This is the outer skin of a hollow end wall that carries one rail of a travelling bridge. Heights are from the floor, y from the machine's front face.
- It fits between end plates at y = 8 and 2,042 mm, and from z = 200 up to the wall's top bar at 835 mm. All are welded to it, as is the wall's floor plate. Three inner ribs only end against its inside.
- It carries about 1.8 kN of the bridge's weight.
- A cable tray hangs on M6 screws at z = 262, y = 190, 590, 990 and 1,390.
- A 4.5 kg junction box hangs on M6 screws at y = 1,520 and 1,900, z = 250 and 340.
- An M5 earth screw sits at y = 1,915, z = 372.
- Once the wall is welded, nobody can reach inside.
- Splashed with slurry; 60 a year.

Nuts can't be held inside a closed wall, so every fixing is a thread in the skin itself, and that settles the thickness. S235 plate of 8 mm gives M6 eight turns. The bridge asks for little: 1.8 kN spread over one 84 mm guide block is under 3 MPa.

The piece is a plain rectangle, 2,034 x 635 mm, with no openings that would let slurry in. Laser cutting places all nine holes in one setting, and they are tapped in a jig while the plate still lies flat. It is painted with the frame after welding; the earth screw's seat has to be bared again.

CAD program (FreeCAD, mm):

```python
"""Left wall side. Its origin is the middle of its lower edge, 1025 behind the machine's front face and 200 above the floor; -x points out of the wall."""

import FreeCAD as App
import Part
from FreeCAD import Vector

RIGHT = Vector(1, 0, 0)
SIDES = (-1, 1)


def row(middle, pitch, count):
    """Evenly spaced places about a middle."""
    return [middle + pitch * (k - (count - 1) / 2) for k in range(count)]


def corners(a, b):
    return [(i * a, j * b) for i in SIDES for j in SIDES]


BED_D = 2050
PLATE = 8
WALL_Z = 860
WALL_TOP_T = 25
WALL_L = BED_D - 2 * PLATE
GIRDER_Z = 200
WALL_H = WALL_Z - WALL_TOP_T - GIRDER_Z
TRAY_SCREW_Z = 62
Y_TRAY = (130, 1450)
Y_TRAY_SCREWS = row(sum(Y_TRAY) / 2, 400, 4)
BOX_AT = (1710, 295)
BOX_L = 300
BOX_SCREWS = corners(BOX_L / 2 + 40, 45)
BED_EARTH = (1915, 372)  # rearward of the junction box's screws, and under the moving run of the tray's cable chain

threads = [(6, y, GIRDER_Z + TRAY_SCREW_Z) for y in Y_TRAY_SCREWS] + [(6, BOX_AT[0] + u, BOX_AT[1] + v) for u, v in BOX_SCREWS] + [(5, *BED_EARTH)]

side = Part.makeBox(PLATE, WALL_L, WALL_H, Vector(-PLATE / 2, -WALL_L / 2, 0))
for m, y, z in threads:
    side = side.cut(Part.makeCylinder(m / 2, PLATE, Vector(-PLATE / 2, y - BED_D / 2, z - GIRDER_Z), RIGHT))

result = side
Part.show(result)
```
